- Stiffens the corner between a column's plumb wall and its foot flange. Twelve per column, 480 a year.
- The wall is 10 thick and stands at 90° on the flange. The flange is 25 thick and projects 90 beyond the wall.
- M20 bolts stand 47 out from the wall, roughly 210 to 245 apart. The gussets go between them or beside the last one, at least 90 from a bolt's centre, and a socket must still fit over the heads.
- Worst pull per bolt: 7.6 kN.
- The column carries a load 3.25 m out, so any give at its foot is magnified there.
- On one wall a holder hangs over a gusset: it stands 40 off the wall from 385 to 515 above the flange, then slopes in and meets the wall at 560.
- Painted, indoors.

Stiffness is the point here, since the flange is strong enough for 7.6 kN per bolt without help. A flat triangular rib ties the flange's overhang to the wall and is the cheapest shape to cut 480 times: 12 mm S355, one laser contour, no holes.

Along the flange it runs 82 of the 90, which leaves 8 for the weld round its end. The outer edge rises 70 before it slopes back, so the rib is still deep above the bolt line. It then tapers to 15 at a height of 535, where it fades into the wall without a hard end. At 385 it is 37 deep, and at its top 15, where the holder is still 22 off the wall, so it just passes behind the holder.

At 12 thick it leaves more than 80 from its face to the nearest bolt's centre, ample for a socket.

The inner corner is square, with no cut-out for the seam between wall and flange. That seam has to be stopped or dressed flush at each rib.

The model, in FreeCAD:

```python
"""Foot gusset."""

import FreeCAD as App
import Part
from FreeCAD import Vector

FOOT_RIB_H = 535
RIB_T = 12


def plate(outline, thickness):
    """A cut plate on z = 0."""
    points = [Vector(x, y, 0) for x, y in outline]
    face = Part.Face(Part.makePolygon(points + points[:1]))
    return face.extrude(Vector(0, 0, thickness))


result = plate([(0, 0), (82, 0), (82, 70), (15, FOOT_RIB_H), (0, FOOT_RIB_H)], RIB_T)
Part.show(result)
```
